Design the outer half of a split rim for a 9x3.50-4 tyre with a tube, on a pipe crawler; 800 are needed a year. From the split plane outward, the tyre's bead needs a seat 101.6 mm in diameter up to 28 mm and a flange beyond it; the half centres on a 37.94 mm pilot that ends 5 mm out, and is clamped to the other half by three M6 cap screws on a 64 mm circle, which pass 22 N m. The tube's bent valve has a 6 mm stem that runs inward from the bead seat, 3.3 mm from the split plane and 40 degrees from one screw, to a 9 mm body 33 mm from the axis, which points outward. The wheel may take 1,000 N at its tread, in grit and sewage.

Bead seat, flange and bore must run true to each other, so the rim is turned from 6061-T6, and only the spokes and the valve's notch are milled.

A web 4 mm thick closes the split plane and takes the clamping. Nine spokes stand on it as ribs 3 mm wide. They are low at the hub and rise with the dished face towards the rim, where they brace the 2.8 mm wall under the bead. The flange is 120 mm in diameter and 5 mm thick.

Nine spokes suit three screws: every screw falls in the middle of a window, with room for its head and a key. The valve, 40 degrees on, gets the middle of the next window. Its notch is 9.2 mm wide and opens to the split plane, so tube and valve are laid in before the halves close.

The model, in FreeCAD:

```python
"""Spoked rim."""

from math import asin, cos, radians, sin, sqrt
import FreeCAD as App
import Part
from FreeCAD import Vector

BEAD_R, BEAD_HALF, FLANGE_R, RIM_HALF = 50.8, 28, 60, 33  # 4 inch rim
SPOKES, SPOKE_W, RIM_BOLT_R, RIM_WEB = 9, 3, 32, 5
VALVE_ANGLE = 100
VALVE_R = 33
STEM_Z = 3.3

Z = Vector(0, 0, 1)


def outline(edges):
    return Part.Face(Part.Wire([e.toShape() for e in edges]))


def link(start, end, width):
    """A bar with round ends from start to end along x."""
    r = width / 2
    a, b = Vector(start, -r, 0), Vector(end, -r, 0)
    c, d = Vector(end, r, 0), Vector(start, r, 0)
    return outline([
        Part.LineSegment(a, b),
        Part.Arc(b, Vector(end + r, 0, 0), c),
        Part.LineSegment(c, d),
        Part.Arc(d, Vector(start - r, 0, 0), a),
    ])


def circle_of(radius, count, start=0):
    return [(radius * cos(radians(start + k * 360 / count)), radius * sin(radians(start + k * 360 / count))) for k in range(count)]


def round_body(points, arc_radius):
    """A profile (r, z) turned about z; an arc leads from the last point to the first."""
    points = [Vector(r, 0, z) for r, z in points]
    edges = [Part.LineSegment(a, b) for a, b in zip(points, points[1:])]
    a, b = points[-1], points[0]
    chord = b - a
    sagitta = arc_radius - sqrt(arc_radius ** 2 - (chord.Length / 2) ** 2)
    side = Vector(-chord.z, 0, chord.x).normalize()
    edges.append(Part.Arc(a, (a + b) * 0.5 + side * sagitta, b))
    return outline(edges).revolve(Vector(0, 0, 0), Z, 360)


def rim_bolts():
    return circle_of(RIM_BOLT_R, 3, 60)


def window_corner(radius, side):
    """Where the flank of a spoke meets a circle about the hub."""
    angle = side * (half - asin(SPOKE_W / 2 / radius))
    return Vector(radius * cos(angle), radius * sin(angle), RIM_WEB - 1)


def upright_edges(shape, low, high):
    return [e for e in shape.Edges if e.BoundBox.ZLength > 1 and low < e.CenterOfMass.x < high]


blank = False

half = radians(180 / SPOKES)
inner, outer = 23, BEAD_R - 2.8
a, b = window_corner(inner, -1), window_corner(outer, -1)
c, d = window_corner(outer, 1), window_corner(inner, 1)
window = outline([
    Part.LineSegment(a, b),
    Part.Arc(b, Vector(outer, 0, RIM_WEB - 1), c),
    Part.LineSegment(c, d),
    Part.Arc(d, Vector(inner, 0, RIM_WEB - 1), a),
]).extrude(Vector(0, 0, RIM_HALF - RIM_WEB + 1))
window = window.makeFillet(9, upright_edges(window, 40, 50))
window = window.makeFillet(5.2, upright_edges(window, 0, 23))

rim = round_body([
    (22, 10), (19, 10), (19, 0.5), (19.5, 0), (BEAD_R, 0), (BEAD_R, BEAD_HALF),
    (FLANGE_R - 1, BEAD_HALF), (FLANGE_R, BEAD_HALF + 1), (FLANGE_R, RIM_HALF - 1), (FLANGE_R - 1, RIM_HALF),
    (BEAD_R + 1, RIM_HALF), (BEAD_R - 2, RIM_HALF - 3),
], 48)
if not blank:
    for k in range(SPOKES):
        rim = rim.cut(window.rotated(Vector(0, 0, 0), Z, (k + 0.5) * 360 / SPOKES))
    for x, y in rim_bolts():
        rim = rim.cut(Part.makeCylinder(6.6 / 2, RIM_WEB, Vector(x, y, -1)))
    valve = link(VALVE_R, FLANGE_R, 9.2).extrude(Vector(0, 0, 2 * STEM_Z))
    rim = rim.cut(valve.rotated(Vector(0, 0, 0), Z, VALVE_ANGLE))  # the valve's stem lies in the split

result = rim.removeSplitter()
Part.show(result)
```
